The satellite receiver in our drone also holds the compass, and the heavy supply leads under the avionics plate disturb it. Raise it.

The receiver is a puck, 34 mm across and 11 mm high, with a flat underside; it weighs 16 g. It must sit level, with its underside at least 25 mm above the plate. The cover overhead leaves 47 mm above the plate at the puck's edge. The plate is flat laminate with no holes free at this spot, and other units stand close by, so stay within the puck's own outline. Nothing magnetic, please. Both puck and support should come off for service. 150 a year.

With only 16 g to carry, the support can be a thin hollow drum. I print it in ASA, which is not magnetic.

It is 34 mm across, like the puck, and 28 mm high. With the puck on top that makes 39 mm, which leaves 8 mm under the cover. Walls and top are 1 mm thick. The closed top gives the puck a full, flat seat for double-sided tape.

There are no holes in the plate, so the foot is taped too. A bare 1 mm edge would hold no tape, so the wall turns inward to a ring 4 mm wide. Inside, the ring runs into the wall over a slope, 3 mm in over 4 mm of height. The drum is printed upside down on its closed end, and the slope lets the ring grow inward without supports.

CAD program (build123d, mm):

```python
"""Receiver pedestal."""

from build123d import *

GPS = (34, 11)
PEDESTAL_H, PEDESTAL_WALL = 28, 1  # lifts the compass away from the supply leads


def turned(*points):
    """A body of revolution about z, from its (radius, z) corners."""
    with BuildPart(mode=Mode.PRIVATE) as body:
        with BuildSketch(Plane.XZ):
            Polygon(*points, align=None)
        revolve(axis=Axis.Z)
    return body.part


r, t = GPS[0] / 2, PEDESTAL_WALL
with BuildPart() as pedestal:
    add(turned((0, PEDESTAL_H), (r, PEDESTAL_H), (r, 0), (r - 4, 0), (r - 4, t), (r - t, 5), (r - t, PEDESTAL_H - t), (0, PEDESTAL_H - t)))

result = pedestal.part
```
